Please design the near half (-y) of a palletizer's hollow column; it meets the far half at y = 0. Sizes are from the turning axis and the floor, with the arm toward -x.

It stands on a turntable at 540. A frame closes the top, machined at 3,230. Outer faces: front x -190 (lift rails), rear x 200, side y -200. A counterweight runs inside; its guides, frames and cable ducts are welded in over the full height. The arm's pull is 9.5 kNm.

Openings:
- Rear: access at 910 and 2,960, centred on y = 0; lid screws M5 at y -134, level and ±184.
- Side: cables at x 58 to 114, z 1,940 to 2,004. M5 at (69 and 103, 2,020), (131, 1,988 and 1,954), (92, 1,402 and 1,558), (-150 and 140, 3,190).
- Front, y -84: M10 at 820 and 870, 8 mm dowel at 845. Sensors, y -82: M3, ±6 about 945 and 3,145.

100 a year.

The inside has to be reachable for welding, so this is an open channel: 10 mm S355 plate, laser-cut with its openings and bent twice to an 18 mm inside radius. The far half closes it once the inner frames are in.

Strength is no issue. With both halves joined, 9.5 kNm gives about 8 MPa at the lower rear opening, the weakest section. The wall is there for stiffness: the closed column tilts by only about 0.3 mm per metre of arm under that moment.

The channel runs from 540 to 3,224. It stops 6 mm short of the top frame's face, which keeps wall and weld below the machined surface. Each rear opening is 340 mm high and reaches 120 mm into this half, just inside the lid screws, with 40 mm corner radii. The screw and dowel holes aren't laser-cut: they are drilled, and tapped or reamed, after the column is welded, so that welding can't shift them.

The model, in CadQuery:

```python
"""Near column half. Here z = 0 is its lower end, 540 above the floor; x and y are the brief's."""

import cadquery as cq

DOWEL = 8


def grid(us, vs):
    return [(u, v) for u in us for v in vs]


def pair(half, middle=0):
    return (middle - half, middle + half)


PEDESTAL_TOP = 434
SEAT_DEPTH = 2
RING_H = 85
RING_Z = PEDESTAL_TOP - SEAT_DEPTH
TABLE_T = 25
TABLE_Z = RING_Z + RING_H - SEAT_DEPTH
COLUMN_FRONT, COLUMN_REAR, COLUMN_HALF, COLUMN_TOP = -190, 200, 200, 3230  # it ends inside the head cover
COLUMN_Z = TABLE_Z + TABLE_T
COLUMN_WALL, COLUMN_BEND, WALL_TOP = 10, 18, COLUMN_TOP - 6
DUCT_W = 60
DUCT_WALL = 2
DUCT_X = 86
HATCH_W = 240
HATCH_H = 340
HATCH_LEVELS = (910, 2960)
HATCH_SCREWS = grid((-134,), (-184, 0, 184))
LIMIT_OVER = 5
SWITCH_Y = -74
SWITCH_HOLES = grid((-8,), pair(6))
LIFT_DOWN = 150
LIFT_UP = 1950
FOOT_Z = 805
FOOT_H = 80
FOOT_MID = FOOT_Z + FOOT_H / 2
FOOT_BOLTS = grid((-84,), (820, 870))
FOOT_DOWELS = grid((-84,), (FOOT_MID,))
HEAD_COVER_SCREWS = grid((-150, 140), (3190,))
BEAM_Z = 1100
BEAM_H = 90
BEAM_TOP = BEAM_Z + BEAM_H
SWITCH_LEVELS = (BEAM_Z - LIFT_DOWN - LIMIT_OVER, BEAM_TOP + LIFT_UP + LIMIT_OVER)
END_FACE = 33
BOX_DUCT = 76
BOX_X, BOX_TOP = DUCT_X + END_FACE, 2010
WINDOW_MARGIN, WINDOW_CORNER = 6, 6  # of the cables' window behind each box
BOX_SCREWS = grid((-50, -16), (10,)) + grid((12,), (-22, -56))  # from the box's rear inside face and its top
CHAIN_GUIDE_Z = 1480
CHAIN_GUIDE_SCREWS = grid((92,), pair(78, CHAIN_GUIDE_Z))


def side_wall():
    return cq.Workplane("XZ", origin=(0, -COLUMN_HALF, -COLUMN_Z))


def front_wall():
    return cq.Workplane("YZ", origin=(COLUMN_FRONT, 0, -COLUMN_Z))


def rear_wall():
    return cq.Workplane("YZ", origin=(COLUMN_REAR, 0, -COLUMN_Z))


def bent_block(x0, x1, y0, radius):
    """A block from y0 to the middle of the column, with its two outer corners rounded."""
    return (
        cq.Workplane("XY")
        .box(x1 - x0, -y0, WALL_TOP - COLUMN_Z, centered=False)
        .translate((x0, y0, 0))
        .edges("|Z and <Y")
        .fillet(radius)
    )


def box_screws():
    return [(BOX_X + x, BOX_TOP + z) for x, z in BOX_SCREWS]


def hatch_screws():
    return [(y, level + z) for level in HATCH_LEVELS for y, z in HATCH_SCREWS]


def switch_screws():
    return [(SWITCH_Y + y, level + z) for level in SWITCH_LEVELS for y, z in SWITCH_HOLES]


def make_near_column_half():
    column = bent_block(COLUMN_FRONT, COLUMN_REAR, -COLUMN_HALF, COLUMN_BEND + COLUMN_WALL).cut(
        bent_block(COLUMN_FRONT + COLUMN_WALL, COLUMN_REAR - COLUMN_WALL, -COLUMN_HALF + COLUMN_WALL, COLUMN_BEND)
    )

    # side wall
    x0, x1 = DUCT_W / 2 - DUCT_WALL, 2 * DUCT_X - DUCT_W / 2 + DUCT_WALL
    x0, x1 = pair(DUCT_W / 2 - DUCT_WALL, DUCT_X)
    window = (
        cq.Sketch()
        .push([((x0 + x1) / 2, BOX_TOP - BOX_DUCT / 2)])
        .rect(x1 - x0, BOX_DUCT - 2 * WINDOW_MARGIN)
        .reset()
        .vertices()
        .fillet(WINDOW_CORNER)
    )
    column = column.cut(side_wall().placeSketch(window).extrude(-COLUMN_WALL))
    side_screws = HEAD_COVER_SCREWS + box_screws() + CHAIN_GUIDE_SCREWS
    column = column.cut(side_wall().pushPoints(side_screws).circle(5 / 2).extrude(-COLUMN_WALL))

    # rear wall
    hatches = (
        cq.Sketch()
        .push([(0, z) for z in HATCH_LEVELS])
        .rect(HATCH_W, HATCH_H)
        .reset()
        .vertices()
        .fillet(40)
    )
    column = column.cut(rear_wall().placeSketch(hatches).extrude(-COLUMN_WALL))
    column = column.cut(rear_wall().pushPoints(hatch_screws()).circle(5 / 2).extrude(-COLUMN_WALL))

    # front wall
    for points, d in ((FOOT_BOLTS, 10), (FOOT_DOWELS, DOWEL), (switch_screws(), 3)):
        column = column.cut(front_wall().pushPoints(points).circle(d / 2).extrude(COLUMN_WALL))
    return column


result = make_near_column_half()
```
